Rows of four loose rollers close the gap between a pool cleaner and the floor, so that suction holds under it, yet each must rise over leaves and pebbles. They hang on 11 mm bars between side walls 185 mm apart; the front bar's axis runs 34 mm above the floor and the rear one's 18 mm, and one roller must suit both. Measured from either bar, a fence stands 22 mm to one side and the ceiling is 36 mm above. Apart from its own weight a roller carries nothing, but it must lie on the floor under water, stand the sun and not mark vinyl; 320,000 a year.

The fence allows a radius of just under 22 mm, so the roller is 43 mm across. To reach the floor from the front bar its centre must hang 12.4 mm below the bar's axis (33.9 - 21.5). A bore of 37.8 mm lets it hang 13.4 mm (half of 37.8 - 11), with 1 mm to spare. Pushed fully up, its top is 34.9 mm above the bar and still clears the ceiling.

That leaves a plain tube with a 2.6 mm wall. ASA is slightly denser than water, so the tube sinks and stays down, where polypropylene would float; it also stands sunlight.

Four tubes of 45.8 mm fill the row with 2 mm of play. The mould parts at the middle and cores come from each end, so inside and outside are drafted both ways. The end edges are rounded.

The part in build123d (millimetres):

```python
"""Roller. A plain tube, drafted both ways from its middle."""

import math
from build123d import *

DRAFT = 0.6
ROLLER_D = 43
ROLLER_BORE = 37.8
ROLLER_L = 45.8


def slope(length, angle=DRAFT):
    return abs(length) * math.tan(math.radians(angle))


def outline(corners, inset=0.0):
    """A polygon through corners (u, v) or (u, v, radius), its sides moved in by inset."""
    points = [Vector(*c[:2]) for c in corners]
    sense = math.copysign(1, sum(a.cross(b).Z for a, b in zip(points, points[1:] + points[:1])))
    bends = []
    for k, point in enumerate(points):
        come, go = (point - points[k - 1]).normalized(), (points[(k + 1) % len(points)] - point).normalized()
        turn = math.atan2(come.cross(go).Z, come.dot(go))
        left = Vector(-(come + go).Y, (come + go).X).normalized()
        point = point + left * (sense * inset / math.cos(turn / 2))
        radius = max(corners[k][2] - inset * sense * math.copysign(1, turn), 0.2) if len(corners[k]) > 2 else 0
        reach = radius * abs(math.tan(turn / 2))
        bends.append((point - come * reach, point + left * math.copysign(radius / math.cos(turn / 2) - radius, turn), point + go * reach))
    edges = []
    for bend, following in zip(bends, bends[1:] + bends[:1]):
        if (bend[0] - bend[2]).length > 1e-6:
            edges.append(Edge.make_three_point_arc(*bend))
        edges.append(Edge.make_line(bend[2], following[0]))
    face = Face(Wire(edges))
    return face if sense > 0 else -face


half, lean = ROLLER_L / 2, slope(ROLLER_L / 2)
outer, inner = ROLLER_D / 2, ROLLER_BORE / 2
with BuildPart() as roller:
    with BuildSketch(Plane.XZ):
        add(outline([(outer, 0), (outer - lean, half, 0.6), (inner + lean, half, 0.4), (inner, 0), (inner + lean, -half, 0.4), (outer - lean, -half, 0.6)]))
    revolve(axis=Axis.Z)

result = roller.part
```
